This is one arm of a scissor lift that raises totes on a mobile robot. Distances run along the arm from its first pivot.

1. At 0 it is locked to a 15 mm cross shaft, which keeps the left and right arms in step. The shaft has a 5 mm cross hole in the arm's middle plane, square to the arm's length.
2. At 205 and at 410 it turns on 15 mm pins, in flanged bushes 17 mm outside and 11 long, with a flange of 23 × 1.
3. Between the neighbouring arm and the end cap there are 16.3 mm, which the bush's flange shares.
4. Worst load, with the tray blocked at its middle, near the top: 3.6 kN along the arm at 410, taken up at 205, and 308 N m of bending at 205.
5. Slow swings of 31°, indoors, no lubrication.

We need 300 a year.

Three parallel bores at exact distances matter most here, since an error between arms makes the scissor bind. I mill the link from 6061 flat bar and bore all three in one clamping. It is anodised, with the fits masked.

It is 15 mm thick: with the 1 mm bush flange that leaves 0.3 mm of side play in the 16.3. The width is 34, which puts 8.5 mm of metal round each 17 mm bush seat and backs the whole flange. It serves strength too: at the middle bore, 308 N m gives about 122 MPa and the 3.6 kN another 14, about half of 6061-T6's yield.

The first bore is 15 mm, straight on the shaft. A 5 mm hole runs through the link's full width there, so that a 32 mm spring pin locks link and shaft and stays within the edges. The ends are round about their pivots, and the edges are chamfered 0.5.

The model, in build123d:

```python
"""Upper outer link."""

from build123d import *

HIGH = (Align.CENTER, Align.CENTER, Align.MAX)
LEAD_IN = 0.5


def bore(d, depth):
    """A plain hole, down from each current location."""
    Cylinder(d / 2, depth, align=HIGH, mode=Mode.SUBTRACT)


def seat(d, depth):
    """An H7 bore with its lead-in."""
    bore(d, depth)
    Cone(d / 2 - LEAD_IN, d / 2 + LEAD_IN, 2 * LEAD_IN, align=HIGH, mode=Mode.SUBTRACT)


LINK_L, LINK_W, LINK_T = 410, 34, 15
PIN_D = 15
BUSH_D = 17
CROSS_PIN = (5, 32)  # ISO 8752; locks a link on its cross shaft, in step with the link on the other end
middle_d = BUSH_D
small_holes = ()

with BuildPart() as bar:
    with BuildSketch():
        with Locations((LINK_L / 2, 0)):
            SlotCenterToCenter(LINK_L, LINK_W)
    extrude(amount=LINK_T / 2, both=True)
    chamfer(bar.edges().filter_by(Plane.XY), LEAD_IN)
    for face in (Plane.XY.offset(LINK_T / 2), Plane((0, 0, -LINK_T / 2), x_dir=(1, 0, 0), z_dir=(0, 0, -1))):
        for x, d in ((0, PIN_D), (LINK_L / 2, middle_d), (LINK_L, BUSH_D)):
            with Locations(face), Locations((x, 0)):
                seat(d, LINK_T)
    with Locations(Plane((0, LINK_W / 2, 0), z_dir=(0, 1, 0))):
        bore(CROSS_PIN[0], LINK_W)
    for d, spots in small_holes:
        with Locations((0, 0, LINK_T / 2)), Locations(spots):
            bore(d, LINK_T)

result = bar.part
```
